- The strip that touches furniture first when a robot vacuum bumps into it.
- Datum: the robot's upright axis and the floor.
- It lies in a shallow groove of the ABS bumper, from 26.9 to 35.1 mm high and 81.2° to each side of straight ahead. The groove's floor has a radius of 161.8 mm at the bottom and 161.6 mm at the top.
- The hard parts round it reach a radius of 162.5 mm at most.
- The robot weighs 2.8 kg, drives at 0.28 m/s and turns away at a push of about 3 N, many times an hour.
- The whole robot must pass a gap of 360 mm.
- 100,000 a year.

To touch first, the strip has to stand out beyond 162.5 mm. I set its face at 163.1 mm, which gives 0.6 mm of rubber ahead of any hard edge and costs almost nothing of the 360 mm gap.

EPDM stays soft for years and stands up to cleaners. Four ribs at a pitch of 2 mm, each with a crest 0.8 mm wide, give way sooner than a flat strip would. The valleys between them are 0.5 mm deep, so about 0.8 mm of rubber remains behind them to hold the strip together.

The back follows the groove's slope with 0.05 mm for adhesive. The strip ends 0.2° short of the groove at each side. It is compression moulded in its curved shape, so it doesn't pull at its ends once bonded. The shallow ribs simply strip out of the mould.

The model, in CadQuery:

```python
"""Buffer."""

import cadquery as cq

RADIUS = 162.5
BUFFER_Z, BUFFER_END, BUFFER_RIBS = (27, 35), 81, 4

low, high = BUFFER_Z
pitch, face = (high - low) / BUFFER_RIBS, RADIUS + 0.6
ribs = [point for k in range(BUFFER_RIBS) for point in ((face - 0.5, low + k * pitch), (face, low + (k + 0.3) * pitch), (face, low + (k + 0.7) * pitch))]

result = (
    cq.Workplane("XZ")
    .polyline([(RADIUS - 0.65, low), *ribs, (face - 0.5, high), (RADIUS - 0.85, high)])
    .close()
    .revolve(2 * BUFFER_END, (0, 0, 0), (0, 1, 0))
    .rotate((0, 0, 0), (0, 0, 1), 270 - BUFFER_END)
)
```
